Two of these contacts bring 20 A from a dock's sprung pins into a warehouse robot, many times a day, in dusty indoor air. Each sits in a plastic pocket, hexagonal and 12.2 mm across flats, 7 mm deep, with a 6.2 mm hole through its 2.5 mm floor; take the pocket's floor as datum. A flat piece of metal laid across the pocket's rim must not touch the contact. Behind the floor, the contact must clamp itself in place and then hold a cable lug 1 mm thick with a 6.4 mm hole, and it must not turn while it is being fastened. The yearly need is 600.

Hexagon brass bar, 12 mm across flats, already has the shape that the pocket holds, so only the stud and the face need turning. C360 cuts cleanly and conducts well, and silver plating keeps the face's resistance low as the pins wipe it.

The head is 5 mm high in a 7 mm pocket, so its face stays 2 mm below the rim, out of a flat object's reach. Its edge has a 1.5 mm bevel, which leaves a flat 11 mm across for the pin to land on.

The M6 stud is 20 mm long. That passes the floor, a first nut that clamps the contact, a washer, the lug and a second nut, 15.5 mm in all, with 4.5 mm over. The lug is therefore clamped between metal parts, and the plastic can creep without loosening it. Even at the thread's root, about 18 mm², the current is only 1.1 A/mm².

CAD program (FreeCAD, mm):

```python
"""Charge contact."""

import math

import FreeCAD as App
import Part
from FreeCAD import Vector

CONTACT_FLATS = 12
CONTACT_HEAD = 5


def turned(profile):
    """The half section (radius, z) of a round piece, ready to revolve."""
    points = [Vector(r, 0, z) for r, z in profile]
    return Part.Face(Part.makePolygon(points + points[:1]))


CONTACT_PROFILE = [(0, -20), (2.4, -20), (3, -19.4), (3, 0), (7, 0), (7, CONTACT_HEAD - 1.5), (5.5, CONTACT_HEAD), (0, CONTACT_HEAD)]


def make_charge_contact():
    contact = turned(CONTACT_PROFILE).revolve(Vector(0, 0, 0), Vector(0, 0, 1), 360)  # M6 stud
    radius = CONTACT_FLATS / 2 / math.cos(math.pi / 6)
    corners = [
        Vector(radius * math.cos(i * math.pi / 3), radius * math.sin(i * math.pi / 3), -30)
        for i in range(6)
    ]
    hexagon = Part.Face(Part.makePolygon(corners + corners[:1]))
    return contact.common(hexagon.extrude(Vector(0, 0, 60))).removeSplitter()


result = make_charge_contact()
Part.show(result)
```
